Under the tail of a small quadcopter hangs a video transmitter that needs a soft, sticky seat, 250 a year. The tail's flat underside, measured from the craft's centre with x forward, is 14 mm wide as far back as x = -50 mm, narrows to 11 mm by x = -53 and continues to x = -67; a slot for leads ends at x = -36 and must stay open. The transmitter's flat upper face is 24 x 20 mm, centred at x = -49, and with its cable it weighs 7.7 g. A cable tie round tail and transmitter at x = -57.4 also carries it, through motor vibration and bumps of 10 g.

A 10 g bump puts 0.0077 kg × 98 m/s² = 0.8 N on this joint, and the tie shares it. Adhesion is therefore easy: over 22 x 11 mm the stress is 3 kPa.

I use self-adhesive foam 1 mm thick, cut flat from sheet. It gives the tie something to squeeze and keeps the board off the hard plate.

The width of 11 mm matches the narrow part of the tail, so no sticky edge hangs out there to gather dirt. The length of 22 mm stops 1 mm inside each end of the transmitter and leaves 2 mm to the lead slot. The corners have a 1 mm radius, which makes them less ready to lift.

CAD program (CadQuery, mm):

```python
"""Transmitter pad, drawn about its own middle, which sits at x = -49 on the craft; its underside, on the transmitter, is z = 0."""

import cadquery as cq

TAIL_TIP_W = 11
TAPE_T = 1
VTX_PAD_L = 22
length = VTX_PAD_L
width = TAIL_TIP_W
thickness = TAPE_T

pad = (
    cq.Workplane("XY")
    .rect(length, width)
    .extrude(thickness)
    .edges("|Z")
    .fillet(1)
)

result = pad
```
